Three of these carry the fingers of an air gripper, 9,000 a year. Measured from the gripper's axis and the jaw's sole, with the jaw closed, it slides 3 mm outward in an anodised T-guide 12.2 mm wide and 4.975 high under a 5.99 mm neck, ends flush with a housing of 21 mm radius, and passes under a cover 7.5 mm up, notched from 5.7 mm outward. A wedge drives it both ways through a T-head 5.7 mm wide and 2.6 thick on a 3 mm web, sloping 3 mm out for 4 down, with faces 5.25 and 8.5 mm out at 3.18 mm up. The finger sits 12 mm up on two M3 screws at 10 and 18 mm, with a 2 mm cross key between them and cheeks astride 6 mm; its tip, 20 mm higher, grips with 77 N closing and 85 opening, amid oil and chips.

A force 20 mm above the jaw tries to cock it, so bearing length matters most. The flange therefore runs inward past the wedge's T-head, to 3.3 mm from the axis, while the head above is only 14 mm long.

The head is 5.97 mm wide, which suits both the guide's neck and the finger's cheeks. The flange is 11.8 mm wide and stays clear of the slot's sides, so only the neck guides sideways.

The sloping T-slot has 0.04 mm of play on the wedge. Its floor is pushed to open the jaw and its lips are pulled to close it. A flare at the lips' upper end leads the web in at assembly. A low nose reaches in to 5.7 mm, just as far as the cover's notch, and floors the notch against chips while the jaw is closed. As the jaw opens, the nose bares up to 3 mm of the notch. The wedge's head rises to fill that gap only at full stroke, so at part stroke chips can still drop in on top of it.

I mill it from 16MnCr5 flat bar, case-harden it with the M3 threads masked, and grind the guides and ramps, since these faces slide under load.

The model, in build123d:

```python
"""Jaw."""

from math import cos, radians, sin, tan
from build123d import *

JAW_STROKE = 3
PISTON_STROKE = 4
LEAD_IN = 0.3
EDGE_BREAK = 0.2
DRILL_POINT = 140
PITCH = {2: 0.4, 3: 0.5, 4: 0.7, 5: 0.8}
COAT = 0.025  # what hard anodising takes from a bore or a slot
GUIDE_PLAY = 0.02 + COAT  # each jaw is ground to suit its anodised guide
BODY_D, BODY_H = 42, 37
BODY_R = BODY_D / 2
GUIDE_Z = 28
GUIDE_H = 5
JAW_W = 5.97  # 6 h9, which locates the finger sideways
GUIDE_START = 7.5  # centre of the T-slot's round inner end
COVER_T = 1.5
COVER_NOTCH_R = 5.7
COVER_Z = BODY_H - COVER_T
CLEAR = 0.3  # between faces that must not touch
HOOK_WEB = 3
WEDGE_TOP = COVER_Z - CLEAR - PISTON_STROKE
RAMP_PULL = 4.2
RAMP_PUSH = 6.8
JAW_H, JAW_L = 12, 14
JAW_INNER = BODY_R - JAW_L
FLANGE_W, FLANGE_H = 11.8, GUIDE_H - GUIDE_PLAY
FLANGE_CORNER = 0.4
KEY_X, KEY_W, KEY_DEPTH = BODY_R - JAW_L / 2, 2, 2  # 2 H9 slot that locates the finger
FINGER_M, FINGER_PITCH = 3, 8
FINGER_THREAD, FINGER_DRILL = 5, 6
FINGER_XS = (KEY_X - FINGER_PITCH / 2, KEY_X + FINGER_PITCH / 2)
JAW_Z = GUIDE_Z + GUIDE_PLAY / 2
FORK_X = 3.3  # the flanges run on past the wedge's T-head to here
NOSE_X, NOSE_H = COVER_NOTCH_R, COVER_Z - CLEAR - GUIDE_Z  # the nose floors the cover's notch
HOOK_Z = WEDGE_TOP - JAW_Z
HOOK_PLAY = 0.04  # between ground faces
SLOT_LIP, SLOT_FLOOR = RAMP_PULL - HOOK_PLAY / 2, RAMP_PUSH + HOOK_PLAY / 2
HOOK_SLOT_W, HOOK_NECK_W = 6.25, HOOK_WEB + CLEAR
FLARE_W, FLARE_L = 0.5, 1.8  # leads the wedge's web in between the lips
REACH = 30  # length of a cut that runs out into the air
UP = (Align.CENTER, Align.CENTER, Align.MIN)
OUTWARD = (Align.MIN, Align.CENTER)


def polar(r, angle, z=0):
    return [r * cos(radians(angle)), r * sin(radians(angle)), z]


def ramp_plane(top, angle=0):
    """The section of a ramp: x across it, y outward from its faces, z down along it."""
    return Plane((0, 0, top), x_dir=polar(1, angle + 90), z_dir=polar(JAW_STROKE, angle, -PISTON_STROKE))


def point_length(d):
    return d / 2 / tan(radians(DRILL_POINT / 2))


def turned(*corners):
    """The solid that a half section (radius, z) sweeps about z."""
    with BuildPart(mode=Mode.PRIVATE) as solid:
        with BuildSketch(Plane.XZ):
            with BuildLine():
                Polyline(*corners, close=True)
            make_face()
        revolve(axis=Axis.Z)
    return solid.part


def stepped(d, depth, core, core_depth, flat=False):
    """The room of a chamfered blind hole whose pilot drilling goes deeper."""
    return turned((0, 0), (d / 2 + LEAD_IN, 0), (d / 2, -LEAD_IN), (d / 2, -depth), (core / 2, -depth),
                  (core / 2, -core_depth), (0, -core_depth - (0 if flat else point_length(core))))


def tapped(m, thread, drill, flat=False):
    return stepped(m, thread, m - PITCH[m], drill, flat)


def jaw_plan():
    """The flange seen from below: flush with the body outside, and following the guide's round end inside."""
    with BuildSketch(mode=Mode.PRIVATE) as plan:
        with Locations((GUIDE_START + REACH / 2, 0)):
            SlotCenterToCenter(REACH, FLANGE_W)
        with Locations((FORK_X, 0)):
            Rectangle(REACH, REACH, align=OUTWARD, mode=Mode.INTERSECT)
        Circle(BODY_R, mode=Mode.INTERSECT)
        chamfer(plan.vertices().filter_by(lambda v: v.X > KEY_X and abs(v.Y) > JAW_W / 2), FLANGE_CORNER)
    return plan.sketch


def head_plan():
    """The part of the jaw that stands up through the guide's neck."""
    with BuildSketch(mode=Mode.PRIVATE) as plan:
        with Locations((JAW_INNER, 0)):
            Rectangle(REACH, JAW_W, align=OUTWARD)
        Circle(BODY_R, mode=Mode.INTERSECT)
        corners = plan.vertices().group_by(Axis.Y)
        chamfer(corners[0] + corners[-1], EDGE_BREAK)
    return plan.sketch


with BuildPart() as jaw:
    # Flange, chamfered on every edge that runs in the guide
    extrude(jaw_plan(), FLANGE_H)
    sole, *_, top = jaw.edges().group_by(Axis.Z)
    chamfer(sole + top.filter_by(lambda e: e.geom_type == GeomType.LINE or e.center().X < KEY_X), LEAD_IN)
    # Head, and its nose below the cover
    extrude(Plane.XY.offset(FLANGE_H) * head_plan(), JAW_H - FLANGE_H)
    with Locations((NOSE_X, 0, FLANGE_H)):
        Box(KEY_X - NOSE_X, JAW_W, NOSE_H - FLANGE_H, align=(*OUTWARD, Align.MIN))
    # Finger mount
    with Locations((KEY_X, 0, JAW_H - KEY_DEPTH)):
        Box(KEY_W, REACH, REACH, align=UP, mode=Mode.SUBTRACT)
    chamfer(jaw.edges().group_by(Axis.Z)[-1], EDGE_BREAK)
    with Locations(*[(x, 0, JAW_H) for x in FINGER_XS]):
        add(tapped(FINGER_M, FINGER_THREAD, FINGER_DRILL), mode=Mode.SUBTRACT)
    # Sloping T-slot between the flanges: its floor is pushed to open, its lips are pulled to close
    ramp = ramp_plane(HOOK_Z)
    with BuildSketch(ramp):
        with Locations((0, SLOT_FLOOR)):
            Rectangle(HOOK_SLOT_W, SLOT_FLOOR - SLOT_LIP, align=(Align.CENTER, Align.MAX))
            Rectangle(HOOK_NECK_W, REACH, align=(Align.CENTER, Align.MAX))
    extrude(amount=REACH, both=True, mode=Mode.SUBTRACT)
    # Flare at the upper end of the lips
    with BuildSketch(Plane(ramp.origin, x_dir=ramp.z_dir, z_dir=ramp.y_dir)):
        half = HOOK_NECK_W / 2
        Polygon((0, -half - FLARE_W), (FLARE_L, -half), (FLARE_L, half), (0, half + FLARE_W), align=None)
    extrude(amount=SLOT_LIP, mode=Mode.SUBTRACT)

result = jaw.part
```
